The body of a brushed motor, 20,000 a year, which also carries its magnetic flux. Distances run from the front face; angles from a pole.
- Outside 36 mm. Two ferrite arcs of 124°, 17.09 mm outer radius, lie at 8 to 38 mm. A spring at −90° pushes them apart with 26 N.
- Front: centres in a 13.03 mm bore, 5 mm deep. Two M3 screws at the pole angles, 25 mm apart, reach 3 mm in at 0.6 N m.
- Bush 11.53 mm in diameter and 6 mm long, from −3.6 mm; a 6.84 mm pinion turns ahead of it.
- Steel cover 34.76 mm in diameter as plated, 0.91 mm thick, inner face at 55.2 mm, to be held for good.
- Brush holder with keys 4.8 mm wide at both poles, from 53.7 mm.
- An outer sleeve has tangs 2.5 mm wide, bent 0.7 mm inward, at ±90° and 8 to 10 mm.

The magnets and the 36 mm outside leave a 0.91 mm wall. A deep cup in DC01 is drawn on a transfer press, then pierced, bored, tapped and zinc-plated whole. Plating adds 0.01 mm to an outside diameter and takes as much off a bore, so the bush seat is bored to 11.51 mm. The boss is skimmed to 12.96 mm, because zinc and the pressed bush bring it up to 13.

The bare wall would give the screws under two turns of thread. Collars extruded from the holes' own metal, 1 mm high, make it 1.9 mm.

Half-sheared lugs 0.6 mm high stop the magnets: one at each front end, and one beside each magnet opposite the spring. The mouth is bored to 34.8 mm down to 55.2 mm. That step centres and seats the cover, and four 4 mm lengths of rim are staked over it. Two 5 mm notches take the holder's keys, and windows of 2.8 × 2.3 mm take the tangs. Two vents lie behind the magnets.

CAD program (build123d, mm):

```python
"""Can."""

from math import cos, degrees, radians, sin
from build123d import *

BODY_D = 36
MOTOR_L = 57
LEAD_IN = 0.3
PLATING = 0.01  # what 5 um of zinc adds to a diameter; can and cover are drawn bare
M3 = 3
CAN_T, CAN_CORNER = 0.91, 1.9
CAN_R = BODY_D / 2
CAN_IN_R = CAN_R - CAN_T
BOSS_D, BOSS_H, BOSS_CORNER, BOSS_HOLE = 13, 4.5, 0.5, 8
BUSH_PRESS = 0.03  # in bored seats, as plated
SKIMMED_BOSS_D = BOSS_D - BUSH_PRESS - PLATING  # zinc and bush bring it to size
MOTOR_PCD = 25
THREAD_COLLAR_D, THREAD_COLLAR_H = 3.7, 1  # extruded from the hole's own metal
VENT_L, VENT_W, VENT_Z = 9, 3, 43.5
KEY_W = 5  # rim notches that clock the brush holder
COVER_SEAT_D = 34.8  # a step bored in the mouth centres and seats the cover
LUG_W, LUG_L, LUG_H = 2, 3, 0.6  # half-sheared stops for the magnets
STAKE_W, STAKE_LAP, STAKES = 4, 0.4, 4
SLEEVE_Z = 8
TANG_W = 2.5
TANG_L = 2
TANG_WINDOW = (TANG_W + 0.3, TANG_L + 0.3)
MAGNET_ARC = 124
MAGNET_Z = 8
MAGNET_L = 30
FRONT_BUSH_D = 11.5
FRONT_SEAT_D = FRONT_BUSH_D + PLATING
COVER_Z = 55.2
HOLDER_WALL = 1.5
HOLDER_FLOOR_Z = COVER_Z - HOLDER_WALL


def polar(r, angle):
    return r * cos(radians(angle)), r * sin(radians(angle))


def sector(r0, r1, arc, middle=0):
    """A piece of a ring, as a sketch."""
    a, b = middle - arc / 2, middle + arc / 2
    with BuildSketch(mode=Mode.PRIVATE) as sketch:
        with BuildLine():
            ThreePointArc(polar(r0, a), polar(r0, middle), polar(r0, b))
            Line(polar(r0, b), polar(r1, b))
            ThreePointArc(polar(r1, b), polar(r1, middle), polar(r1, a))
            Line(polar(r1, a), polar(r0, a))
        make_face()
    return sketch.sketch


def corners(sketch, *points):
    """The corners of a sketch under construction that lie at these points."""
    return [sketch.vertices().sort_by_distance((*p, 0))[0] for p in points]


def lead_in(r, z, side, inward, land=0):
    """The ring that a chamfer takes off the edge at radius r on the face z. side: 1 for an outer edge, -1 for a bore; inward: the way into the piece along z."""
    start, past, deep = r - side * (LEAD_IN + land), r + side * LEAD_IN, z + inward * LEAD_IN
    with BuildPart(mode=Mode.PRIVATE) as ring:
        with BuildSketch(Plane.XZ):
            with BuildLine():
                slope = [(r - side * land, deep), (past, deep)] if land else [(past, deep + inward * LEAD_IN)]
                Polyline((start, z), *slope, (past, z), close=True)
            make_face()
        revolve(axis=Axis.Z)
    return ring.part


def can_section(wall, stock=0):
    """Half of all that the can's outside encloses, or with wall = CAN_T its inside, on the XZ plane."""
    boss_r, top = SKIMMED_BOSS_D / 2 + stock - wall, wall - BOSS_H
    with BuildSketch(Plane.XZ, mode=Mode.PRIVATE) as section:
        Polygon((0, top), (boss_r, top), (boss_r, wall), (CAN_R - wall, wall), (CAN_R - wall, MOTOR_L), (0, MOTOR_L), align=None)
        fillet(corners(section, (boss_r, top)), BOSS_CORNER + CAN_T - wall)
        fillet(corners(section, (boss_r, wall)), BOSS_CORNER + wall)
        fillet(corners(section, (CAN_R - wall, wall)), CAN_CORNER + CAN_T - wall)
    return section.sketch


def drawn_can():
    """The can before its lugs and rim are staked."""
    with BuildPart() as part:
        revolve(can_section(0), Axis.Z)
        revolve(can_section(CAN_T), Axis.Z, mode=Mode.SUBTRACT)
        with BuildSketch(Plane.XY.offset(CAN_T)):
            with PolarLocations(MOTOR_PCD / 2, 2):
                Circle(THREAD_COLLAR_D / 2)
        extrude(amount=THREAD_COLLAR_H)
        with BuildSketch(Plane.XY.offset(CAN_T)):
            Circle(FRONT_SEAT_D / 2)
        extrude(amount=-BOSS_H, mode=Mode.SUBTRACT)
        Hole(BOSS_HOLE / 2)
        with PolarLocations(MOTOR_PCD / 2, 2):
            Hole(M3 / 2)
        # The cover's seat
        with BuildSketch(Plane.XY.offset(COVER_Z)):
            Circle(COVER_SEAT_D / 2)
        extrude(amount=MOTOR_L - COVER_Z, mode=Mode.SUBTRACT)
        add(lead_in(COVER_SEAT_D / 2, MOTOR_L, -1, -1), mode=Mode.SUBTRACT)
        # Vents, and windows for the sleeve's tangs, between the magnets
        with BuildSketch(Plane.XZ):
            with Locations((0, VENT_Z)):
                SlotOverall(VENT_L, VENT_W)
            with Locations((0, SLEEVE_Z + TANG_L / 2)):
                Rectangle(*TANG_WINDOW)
        extrude(amount=BODY_D, both=True, mode=Mode.SUBTRACT)
        # Rim notches
        with BuildSketch(Plane.YZ):
            with Locations((0, HOLDER_FLOOR_Z)):
                Rectangle(KEY_W, KEY_W, align=(Align.CENTER, Align.MIN))
        extrude(amount=BODY_D, both=True, mode=Mode.SUBTRACT)
    return part.part


lug_arc, stake_arc, rim_z = degrees(LUG_W / CAN_IN_R), degrees(STAKE_W / CAN_IN_R), COVER_Z + CAN_T
beside = (MAGNET_ARC + lug_arc) / 2
side_stops = [(lug_arc, a, MAGNET_Z + (MAGNET_L - LUG_L) / 2, LUG_L) for a in (beside, 180 - beside)]
end_stops = [(lug_arc, a, MAGNET_Z - LUG_W, LUG_W) for a in (0, 180)]
lip_r = COVER_SEAT_D / 2 - STAKE_LAP
with BuildPart() as part:
    add(drawn_can())
    for arc, angle, z, length in side_stops + end_stops:
        extrude(Pos(0, 0, z) * sector(CAN_IN_R - LUG_H, CAN_R - LUG_H, arc, angle), amount=length, dir=(0, 0, 1))
        extrude(Pos(0, 0, z) * sector(CAN_R - LUG_H, CAN_R + LUG_H, arc, angle), amount=length, dir=(0, 0, 1), mode=Mode.SUBTRACT)
    # The rim is swaged over the cover, which it clamps on the step
    for angle in ((k + 0.5) * 360 / STAKES for k in range(STAKES)):
        extrude(Pos(0, 0, rim_z) * sector(lip_r, CAN_R + LUG_H, stake_arc, angle), amount=MOTOR_L - rim_z, dir=(0, 0, 1), mode=Mode.SUBTRACT)
        with BuildSketch(Plane.XZ.rotated((0, 0, angle - stake_arc / 2))):
            Polygon((lip_r, rim_z), (CAN_R, rim_z), (CAN_R - 2 * STAKE_LAP, MOTOR_L), (lip_r, MOTOR_L), align=None)
        revolve(axis=Axis.Z, revolution_arc=stake_arc)

result = part.part
```
